- Upright guide on the back of a worn load-carrying frame. The shoulder yoke's bar slides in it and floats 40 mm as the wearer stoops.
- Datum: the bar's mid-plane, with z up from a level 6 mm below the back plate's top edge.
- Back plate: flat seat 7 mm behind the datum, 58.6 mm wide; M5 threads at y ±20.5, z −72 and −10.
- Sliding bar: 24 mm wide, 9 mm thick with its bearing strips. Its lower end must rest at z 38. An M5 cap screw (head 8.5 mm) stands out of its rear face at z 47.75 and must stop it after 40 mm.
- The yoke's foot comes down to z 213.
- In front, a shell and a strap plate take M4 screws at y ±16.2, z 16.5, 53, 122 and 190.
- Load: 66 N m, bending it forward.
- Mud and sweat, no grease; 100 a year.

The bar needs a closed channel 175 mm long, from the top down to its rest, and under 10 mm deep. No cutter reaches down that, so I have the section extruded in 6061-T6, then saw and mill it.

The channel is 24.4 × 9.4 mm, which leaves the bar 0.2 mm on each face. Above the seat I cut the flanks back to 40 mm overall; the full 58 mm stays only round the four M5 screws. The side walls are 7.8 mm wide and hold the M4 threads.

An 11 mm slot in the rear wall ends at z 92, where the bar's screw head meets it after 40 mm. A 4 mm dowel across the channel at z 36 gives the bar its rest at z 38. A second slot higher up takes out weight.

Where the slot and two M4 holes meet in one section, the modulus is about 890 mm³, so 66 N m bends it with 74 MPa. The rear rib is milled off at the seat, so that the spine lies flat.

CAD program (CadQuery, mm):

```python
"""Spine."""

import cadquery as cq

LEFT, RIGHT = 1, -1
SIDES = {LEFT: "left", RIGHT: "right"}
PRESS = 0.01  # an m6 dowel's reamed hole is this much under its nominal size; as the dowel is over it, they are 0.006 to 0.022 tight
LEAD_IN = 0.6  # on the diameter
CLEAR = {3: 3.4, 4: 4.5, 5: 5.5}
CORNER_R = 3.3
BAR_W = 24
BAR_T = 8
BAR_PLAY = 0.2
TUBE_W, TUBE_T, TUBE_RIB, TUBE_RIB_W = 58, 14, 2, 22
CHANNEL_W, CHANNEL_T = BAR_W + 2 * BAR_PLAY, BAR_T + 2 * BAR_PLAY
SPINE_TAIL, SPINE_TOP, SPINE_HALF = -84, 213, 20
SPINE_SLOT_W, SPINE_SLOTS = 11, [(5, 92), (108, 197)]
SPINE_SCREWS = [(y, z) for y in (-20.5, 20.5) for z in (-72, -10)]
RAIL_END = 38
GLIDE_T = 0.5
SPINE_CHANNEL_T = CHANNEL_T + 2 * GLIDE_T  # the spine's section has a die of its own
REST_PIN = 4  # the rail's end rests on a dowel across the spine, so that the yoke keeps the height that is set; the shell covers both its ends
REST_PIN_Z = RAIL_END - REST_PIN / 2
SHELL_SCREWS = [(y, z) for y in (-16.2, 16.2) for z in (16.5, 190)]
ANCHOR_SCREWS = [(y, z) for y, _ in SHELL_SCREWS[::2] for z in (53, 122)]


def oblong(y, width, z0, z1, x0, x1, radius=0):
    """A block centred on y, with its corners rounded as seen along x."""
    block = cq.Workplane("XY").box(x1 - x0, width, z1 - z0)
    if radius:
        block = block.edges("|X").fillet(radius)
    return block.translate(((x0 + x1) / 2, y, (z0 + z1) / 2))


def tube_section():
    """Corners of the extruded section; the rib is on -x."""
    half, rib = TUBE_T / 2, TUBE_RIB_W / 2
    side = [
        (half, TUBE_W / 2 - 1),
        (half - 1, TUBE_W / 2),
        (2 - half, TUBE_W / 2),
        (-half, TUBE_W / 2 - 2),
        (-half, rib + 2 * TUBE_RIB),
        (-half - TUBE_RIB, rib),
    ]
    return side + [(x, -y) for x, y in reversed(side)]


length = SPINE_TOP - SPINE_TAIL
spine = cq.Workplane("XY", origin=(0, 0, SPINE_TAIL)).polyline(tube_section()).close().extrude(length)
spine = spine.cut(cq.Workplane("XY", origin=(0, 0, SPINE_TAIL)).rect(SPINE_CHANNEL_T, CHANNEL_W).extrude(length))

for side in SIDES:
    y, width = side * (SPINE_HALF + 50) / 2, 50 - SPINE_HALF
    spine = spine.cut(oblong(y, width, 7, SPINE_TOP + 20, -TUBE_T, TUBE_T, 6.5))
    spine = spine.cut(oblong(y, width, SPINE_SCREWS[0][1] + 8, SPINE_SCREWS[1][1] - 8, -TUBE_T, TUBE_T, 6.5))

spine = spine.cut(oblong(0, 2 * TUBE_W, SPINE_TAIL, 7, -TUBE_T, -TUBE_T / 2))  # seat face

for z0, z1 in SPINE_SLOTS:
    spine = spine.cut(oblong(0, SPINE_SLOT_W, z0 + 5, z1, -TUBE_T, 0, CORNER_R))

front = cq.Workplane("YZ", origin=(TUBE_T / 2, 0, 0))
spine = spine.copyWorkplane(front).pushPoints(SPINE_SCREWS).cboreHole(CLEAR[5], 9.5, 5.5)
spine = spine.copyWorkplane(front).pushPoints(SHELL_SCREWS + ANCHOR_SCREWS).hole(4, 11)

spine = (
    spine.copyWorkplane(cq.Workplane("ZX", origin=(0, SPINE_HALF, REST_PIN_Z)))
    .pushPoints([(0, 0)])
    .cskHole(REST_PIN - PRESS, REST_PIN + LEAD_IN, 90)
)

result = spine
```
